- Carries the electronics of a 15 g indoor quadcopter and joins its four motors to the body. 100,000 a year.
- Datum: the middle of the four rotors; x runs to the tail, y to the right.
- Motor holders at x and y = ±19.5 mm. Each needs an edge 1.0 mm thick, a 6.5 mm round seat and two 1.2 mm round keyways centred 3.1 mm either side of it along x.
- Two shells clamp the middle with 1.2 mm screws at (-11.55, ±5.7) and (17.0, ±4.8). A 1.2 mm peg passes at (17.7, 2.4).
- Camera and guides fill the nose ahead of x = -15 over 8.8 mm of width. Two 1.2 mm pegs stand just ahead of the board at (-19.05, ±4.8).
- The antenna must sit outside the body, whose tail ends at x = 21.4.
- Each rotor lifts 75 mN and blows down past its arm; each motor draws up to 1.76 A. Falls from 1.5 m are expected.

Current and thrust have to reach the same four points, so one piece of FR4 does both jobs. It is etched, populated and routed to a 1.0 mm thick profile.

Each arm is two struts 1.9 mm wide with an open gap between them, which lets the rotor's air through and saves mass. The end strut runs nearly in line with the rotor. If it carries all the thrust, 12.9 mm from its root, it sees 0.968 N mm / 0.317 mm³ = 3.05 MPa. A fall is the real load: at 300 MPa this strut breaks at about 7 N, so drop tests must settle the width.

The rings keep 1.1 mm of board outboard of the outer keyway. Screw holes are 1.4 mm, and the peg hole is 1.3 mm for a closer fit. A bay 9.0 mm wide, cut back to x = -14.8, clears the camera. At the tail a tongue 3 mm wide runs out to x = 27.1 for the antenna.

The model, in FreeCAD:

```python
"""Frame board."""

import math
import FreeCAD as App
import Part
from FreeCAD import Vector

ARM = 19.5                          # each rotor axis from the middle, along x and along y
BOARD_T = 1.0
SEAT_D = 6.5
KEYWAY_D = 1.2
KEYWAY_AT = 3.1
ARM_EDGE = [(3.0, 8.3, 3), (13.3, 22.3, 4), (18.0, 24.8, 5), (22.0, 24.4, 2.5), (24.3, 21.8, 1), (24.3, 18.2, 1.5), (23.0, 16.0, 2)]
ARM_GAP = [(13.5, 7.25, 3), (6.6, 7.25, 0.6), (5.5, 8.5, 0.6), (13.0, 18.7, 0.7), (15.0, 17.6, 2)]
STRUT_W, STRUT_ROOT_Y, STRUT_TIP_Y = 1.9, 6.6, 14.7
STRUT_X = {-1: (18.4, 19.6), 1: (19.7, 20.1)}       # outer edge of the end struts, at root and tip
BAY_X, BAY_Y = -14.8, 4.5                           # the camera's bay
TAIL_X = 19.4
TONGUE_X, TONGUE_Y = 27.1, (-0.4, 2.6)              # it carries the antenna
SCREWS = [(x, side * y) for x, y in ((-11.55, 5.7), (17.0, 4.8)) for side in (-1, 1)]
SCREW_CLEAR = 1.4
TAIL_PEG = (17.7, 2.4)
PEG_HOLE = 1.3


def outline(corners):
    """A face through corners (x, y, radius)."""
    points = [Vector(x, y, 0) for x, y, radius in corners]
    edges, turns = [], []
    for k, (p, c) in enumerate(zip(points, corners)):
        a, b = (points[k - 1] - p).normalize(), (points[(k + 1) % len(points)] - p).normalize()
        radius, half = c[2], math.acos(a.dot(b)) / 2
        reach = radius / math.tan(half)
        turns.append((p + a * reach, p + (a + b).normalize() * (radius / math.sin(half) - radius), p + b * reach))
    for (start, middle, end), after in zip(turns, turns[1:] + turns[:1]):
        edges.append(Part.Arc(start, middle, end).toShape())
        edges.append(Part.LineSegment(end, after[0]).toShape())
    return Part.Face(Part.Wire(edges))


def strut_x(end, y):
    root, tip = STRUT_X[end]
    return root + (tip - root) * (y - STRUT_ROOT_Y) / (STRUT_TIP_Y - STRUT_ROOT_Y)


def board_edge():
    """Corners of the board's rim, and of the four gaps between the struts."""
    arm = lambda end: [(end * x, y, r) for x, y, r in [*ARM_EDGE, (STRUT_X[end][1], STRUT_TIP_Y, 1.5)]]
    half = [(BAY_X, BAY_Y, 0.5), (-strut_x(-1, BAY_Y), BAY_Y, 0.5), *arm(-1)[::-1], *arm(1)]
    tongue = [(TAIL_X, TONGUE_Y[1], 0.5), (TONGUE_X, TONGUE_Y[1], 0.5), (TONGUE_X, TONGUE_Y[0], 0.5), (TAIL_X, TONGUE_Y[0], 0.5)]
    gaps = [[(end * x, side * y, r) for x, y, r in [*ARM_GAP, (STRUT_X[end][1] - STRUT_W + 0.02, STRUT_TIP_Y + 0.2, 1), (STRUT_X[end][0] - STRUT_W, STRUT_ROOT_Y, 0.5)]] for end in (-1, 1) for side in (-1, 1)]
    return half + tongue + [(x, -y, r) for x, y, r in half[::-1]], gaps


rim, gaps = board_edge()
up = Vector(0, 0, BOARD_T)
board = outline(rim).extrude(up)
cuts = [outline(gap).extrude(up) for gap in gaps]

keyway = Part.makeCylinder(KEYWAY_D / 2, BOARD_T, Vector(-KEYWAY_AT, 0, 0))        # keyways that clock the holder
seat = Part.makeCylinder(SEAT_D / 2, BOARD_T).multiFuse([keyway, keyway.rotated(Vector(0, 0, 0), Vector(0, 0, 1), 180)]).removeSplitter()
cuts += [seat.translated(Vector(x, y, 0)) for x in (-ARM, ARM) for y in (-ARM, ARM)]

cuts += [Part.makeCylinder(SCREW_CLEAR / 2, BOARD_T, Vector(x, y, 0)) for x, y in SCREWS]
cuts.append(Part.makeCylinder(PEG_HOLE / 2, BOARD_T, Vector(*TAIL_PEG, 0)))

result = board.cut(cuts)
Part.show(result)
```
